- Hinge pin for the hip of a worn leg frame that carries a tool's weight down a strut beside the leg.
- It passes through a fork 26 mm wide over its ears. The slot between them is 12 mm, and both ears are reamed 8 mm in line.
- In the slot swings an eye with two PTFE-lined bushes of 8 mm bore. The pin is their running surface, unlubricated.
- The load across the pin is 200 N on most steps and 400 N at worst. The eye swings up to 140 degrees.
- It must not work its way out while walking, must not clamp the fork's ears together, and must come out with hand tools.
- Sweat and workshop dust.
- 300 a year.

Sweat and a dry lined bush call for a smooth pin that resists rust, so I turn it from 303 stainless bar. It is 7.97 mm across, which runs freely in the 8 mm bores.

A 12 mm head, 2 mm thick, holds one end. The other is tapped M5 for a flanged screw. That screw seats right at the mouth of its thread and has next to no length to stretch, so walking could shake it loose: it goes in with medium-strength thread lock, which a hand key still undoes. From under the head the pin is 26.1 mm long, 0.1 more than the fork, so the screw tightens against the pin's end and never squeezes the ears. A 4 mm hexagon socket in the head holds the pin while the screw is turned.

The tapping hole reaches the middle, so I check the pin as a tube there. 400 N over 19 mm between the ears' middles gives 400 × 19 / 4 = 1,900 N mm; on 46 mm³ that is 41 MPa, far below yield. The tapped end has a 0.3 mm lead-in for the bushes.

The part in FreeCAD (millimetres):

```python
"""Hip pin."""

import math
import FreeCAD as App
import Part
from FreeCAD import Vector

Z = Vector(0, 0, 1)
LEAD = 0.3  # lead-in of shaft ends
RUN = 0.03  # what a pin is under its bush or reamed hole
END_PLAY = 0.1
PITCH = {3: 0.5, 4: 0.7, 5: 0.8, 6: 1, 8: 1.25, 10: 1.5}
PIN_D = 8
PIN_KEY = 4
KEY_PLAY, KEY_DEPTH = 0.05, 0.7  # of the pins' hexagon sockets; the depth as a share of the key
KNUCKLE_W = 26
HIP_PIN_HEAD = (12, 2)


def drilled(at, into, d, depth):
    """A hole from its mouth, with the drill's point below its full depth."""
    hole = Part.makeCylinder(d / 2, depth, at, into)
    point = Part.makeCone(d / 2, 0, 0.3 * d, at + into * depth, into)
    return hole.fuse(point).removeSplitter()


def tapped(at, into, d, depth):
    """A blind tapped hole from its mouth, with the drill that opens it."""
    thread = PITCH[d]
    core = math.ceil((d - thread) * 10 - 1e-6) / 10
    pilot = drilled(at, into, core, depth + 3 * thread)
    return pilot.fuse(Part.makeCylinder(d / 2, depth, at, into)).removeSplitter()


def end_edges(part):
    """The rims at the low and high end of a turned piece."""
    rims = [e for e in part.Edges if isinstance(e.Curve, Part.Circle)]
    heights = [e.CenterOfMass.z for e in rims]
    low, high = min(heights), max(heights)
    return [e for e, z in zip(rims, heights) if z - low < 1e-4 or high - z < 1e-4]


def hexagon(across, z0, z1):
    r = across / 2 / math.cos(math.pi / 6)
    corners = [Vector(r * math.cos(i * math.pi / 3), r * math.sin(i * math.pi / 3), z0) for i in range(6)]
    return Part.Face(Part.makePolygon(corners + corners[:1])).extrude(Z * (z1 - z0))


HIP_PIN_THREAD = tapped(Vector(0, 0, -KNUCKLE_W - END_PLAY), Z, 5, 12)


def key_pilot(head, key):
    """The hole under a broached socket, with room for the chips."""
    return drilled(Vector(0, 0, head[1]), Z * -1, key + 2 * KEY_PLAY, KEY_DEPTH * key + 1)


def headed_pin(d, length, head, thread, key):
    """The head's underside is at z = 0. The far end is tapped for the retaining screw, and a key in the head holds against it."""
    pin = Part.makeCylinder(head[0] / 2, head[1])
    pin = pin.fuse(Part.makeCylinder(d / 2, length, Vector(0, 0, -length))).removeSplitter()
    pin = pin.makeChamfer(LEAD, end_edges(pin))
    pin = pin.cut(thread)
    pin = pin.cut(key_pilot(head, key))
    return pin.cut(hexagon(key + KEY_PLAY, head[1] - KEY_DEPTH * key, head[1]))


def make_hip_pin():
    return headed_pin(PIN_D - RUN, KNUCKLE_W + END_PLAY, HIP_PIN_HEAD, HIP_PIN_THREAD, PIN_KEY)


result = make_hip_pin()
Part.show(result)
```
